- Takes the scrape when a model glider lands tail-low on grass or gravel.
- It goes into the underside of a foam tail foot, made in two halves that close on the centre plane. Datum: the foot's nose, x aft, z up from the level the belly rests on.
- The foot's underside is lowest, z = 12, at x = 83, and rises from about 16 to 20 between x = 172 and 208. The belly's last contact is at x = -500, z = 0. The skid has to touch before the foot.
- A carbon boom fills the foot back to x = 158; leads pass above z = 34.
- A tail-first landing at 4 g puts about 15 N on it. The foam crushes at 0.2 MPa.
- One per aircraft, 3,000 a year.

To keep the foot off the ground, the skid reaches down to z = 9 at x = 202. A line from there to the belly passes 4.5 mm below the foot's lowest point.

It is a flat ABS blade, 3 mm thick and 36 mm long, injection-moulded and clamped between the two foam halves. The blade stands edge-on to the slide, and its lower edge slopes down gently from the front so that it rides over grass instead of catching.

About 10 mm of its height is buried. The ground pushes at x = 202, 12 mm behind the blade's middle, so without glue only the last 9 mm of the top edge would bear: 15 N on 9 x 3 mm makes 0.56 MPa, and the foam would crush. The glued faces have to carry the load, so both are glued all over. They measure about 350 mm² each. 15 N upwards and half as much in drag turn the blade with 15 x 12 + 7.5 x 14 = 285 N mm, and shear the foam at 0.02 + 0.07 = 0.09 MPa in the worst corner; such foam takes about 0.12 MPa. Two 3 mm holes in the buried part let the glue join through the blade. It starts 14 mm behind the boom and stays below the leads.

The part in OpenSCAD (millimetres):

```openscad
// Tail skid, drawn lying on its side: X aft from the foot's nose, Y up from the belly's level (the brief's z), Z across from the centre plane.

$fn = 96;

skid = [[172, 26], [172, 17], [186, 11], [202, 9], [207, 11], [208, 30]];
skid_t = 3;

// A sketch through points, with round corners.
module outline(points, corner) {
    offset(r = corner) offset(delta = -corner) polygon(points);
}

linear_extrude(height = skid_t, center = true)
    difference() {
        outline(skid, 1.5);
        for (p = [[190, 23], [201, 24]])  // for the glue
            translate(p) circle(r = 1.5);
    }
```
